A child's remaining palm sits in a hard nylon socket that rocks on the forearm as the wrist bends, and the front of the socket's lower edge needs a soft lining. The socket is nearly round inside, about 34 mm across. Its edge lies level from the front to a line 12 mm further back, then rises away from the skin. Another pad begins 12.5 mm above the edge. Below the edge is a gap of about 12 mm to the forearm cuff, guarded on the outside by a springy nylon band on the cuff's rim, and in a full bend the edge sinks 9 mm toward it, inside the cuff's rim. The lining must keep skin off the edge and out of the gap, in sweat, at 40 a year.

Foam 3 mm thick cushions the edge and can pass inside the cuff's rim as the socket sinks. The pad is 15 mm high: 9.5 mm is glued to the socket above the edge, which stops 3 mm short of the next pad, and 5.5 mm hangs below as a soft lip over the upper half of the gap. The lower half, about 6.5 mm, stays open to the skin, and here the pad misses its need. The nylon band stands further out and is open for about 11 mm in the middle, so a fold of skin can still enter from inside and be nipped as the edge sinks. The lip must hang 15 mm, which makes the pad 24.5 mm high: it then laps inside the cuff's rim even with the wrist tilted back. Whether the longer lip rucks in a full bend must be tried on the wearer.

Measured round the curve it is 40 mm wide. At an outer radius of 18 mm this brings its ends about 12 mm behind its front, just where the hard edge starts to rise, so the whole level part is covered. The foam beds to the wall's real curve when glued.

It is laser-cut from sheet, which needs no die, and curved warm. The corners are rounded to 4 mm.

The part in build123d (millimetres):

```python
"""Lip pad. Origin in the middle of its glued face: y runs up the socket, z points into its wall, and the socket's edge lies at y = -2.

The sizes y, z and lean only place the pad in the whole hand; they do not shape it."""

import math
from types import SimpleNamespace as Sizes
from build123d import *

LIP_PAD = Sizes(w=40, h=15, t=3, r=18, corner=4, y=-19.5, z=69.5, lean=0)  # it lines the socket's edge, and keeps the skin out of the upper half of the gap to the cuff
sizes = LIP_PAD

spread = math.degrees(sizes.w / (sizes.r - sizes.t / 2))
with BuildPart() as foam:
    with BuildSketch(Plane.XZ):
        with BuildLine():
            outer, inner = (CenterArc((0, -sizes.r), r, 90 - spread / 2, spread) for r in (sizes.r, sizes.r - sizes.t))
            Line(outer @ 0, inner @ 0)
            Line(outer @ 1, inner @ 1)
        make_face()
    extrude(amount=sizes.h / 2, both=True)
    if sizes.corner:
        fillet(foam.edges().filter_by(GeomType.LINE).sort_by(SortBy.LENGTH)[:4], sizes.corner)

result = foam.part
```
